The rear bearing of a servo motor must slide lengthways as the shaft warms, yet stay snug in an aluminium housing that goes from 20 to 100 °C. Design what sits between the two.

Datum is the mouth of the housing's Ø58 JS6 bore, which is 18 mm deep. A stiff web closes its bottom, apart from a Ø34 hole. The bearing is a 6205, Ø52 and 15 wide; its near face lies 1 mm inside the mouth. Between bearing and web sits a wave washer, Ø54 by Ø44, 4 mm high when free and 2 mm as fitted, which pushes with 155 N. The washer must not fall out when the housing is lowered over the bearing.

The bearing carries up to 1,120 N radially. Quantity: 5,000 a year.

Aluminium outgrows steel by about 58 × 0.00001 × 80 = 0.05 mm here, so a bearing fitted straight into the housing would work loose when hot. A steel sleeve grows at the same rate as the bearing, apart from the little that its bore opens as the housing's squeeze slackens. I turn it from C45 tube, bore and outside in one chucking so that they run true.

The outside is Ø58.08. Of that 0.08 mm squeeze, about 0.03 remains at 100 °C. Pressing in closes the bore, so it is turned to Ø52.04 and ends with about 0.01 mm of play at 20 °C. At 100 °C the remaining squeeze closes it by only 0.01 mm, so the play is then about 0.04 - 0.01 = 0.03 mm. That is for exact sizes. With the bore to H6, so up to 0.019 mm over, the bearing up to 0.013 mm under and the least squeeze, it reaches 0.059 + 0.013 - 0.004 = 0.07 mm. A plain H7 seat gives this bearing at most 0.043 mm, so that is not snug. H6 is too wide here: the bore must be honed to between Ø52.032 and Ø52.044. The play then runs from 0.032 - 0.032 = 0 at 20 °C, with the most squeeze, to 0.044 + 0.013 - 0.004 = 0.05 mm at 100 °C, with the least, which is close to the H7 seat. Near the stiff web the squeeze would pinch harder, so the last 8 mm of the outside taper clear.

The bore widens to Ø54.5 for the last 4.5 mm. The washer lies free in there, and the step to Ø52 keeps it in the housing. The bearing still has 12.5 mm of its width in the close bore. A 0.5 mm chamfer at the mouth leads it in.

The part in build123d (millimetres):

```python
"""Bearing sleeve. The rear bearing slides in it, and its step keeps the wave washer in the housing"""

from build123d import *

LEAD_IN = 0.5
CORE_AT = 83
SHEET_T, SHEETS = 0.5, 152  # the stator's steel sheets, nominal count; the rear housing begins where their stack ends
CORE_L = SHEET_T * SHEETS
REAR_AT = CORE_AT + CORE_L
REAR_OD = 52
REAR_W = 15
REAR_BEARING_AT = 175
WAVE_H = 2
WAVE_FREE = 4
WAVE_OD = 54
SLEEVE_D, SLEEVE_PRESS = 58, 0.08  # steel seat of the floating bearing, still 0.03 tight at 100 C
SLEEVE_NOSE = 8  # it tapers clear of the hub beside the stiff web, which would pinch the bearing
FLOAT_PLAY = 0.04  # pressing the sleeve in closes this to 0.01
WEB_FROM = REAR_BEARING_AT + REAR_W + WAVE_H - REAR_AT
REAR_HUB_FROM = 15
SLEEVE_L = WEB_FROM - REAR_HUB_FROM


def section(*points):
    """A half section (radius, z), to be revolved."""
    with BuildSketch(Plane.XZ) as sketch:
        Polygon(*points, align=None)
    return sketch.sketch


SLEEVE_OUTSIDE = [((SLEEVE_D + SLEEVE_PRESS) / 2 - 0.3, SLEEVE_L), ((SLEEVE_D + SLEEVE_PRESS) / 2, SLEEVE_L - SLEEVE_NOSE), ((SLEEVE_D + SLEEVE_PRESS) / 2, 0)]
SLEEVE_BORE_R, WAVE_ROOM_R, WAVE_ROOM_AT = (REAR_OD + FLOAT_PLAY) / 2, WAVE_OD / 2 + 0.25, SLEEVE_L - WAVE_FREE - 0.5
SLEEVE_INSIDE = [(WAVE_ROOM_R, SLEEVE_L), (WAVE_ROOM_R, WAVE_ROOM_AT), (SLEEVE_BORE_R, WAVE_ROOM_AT), (SLEEVE_BORE_R, LEAD_IN), (SLEEVE_BORE_R + LEAD_IN, 0)]

with BuildPart() as sleeve:
    revolve(section(*SLEEVE_OUTSIDE[::-1], *SLEEVE_INSIDE), Axis.Z)

result = sleeve.part
```
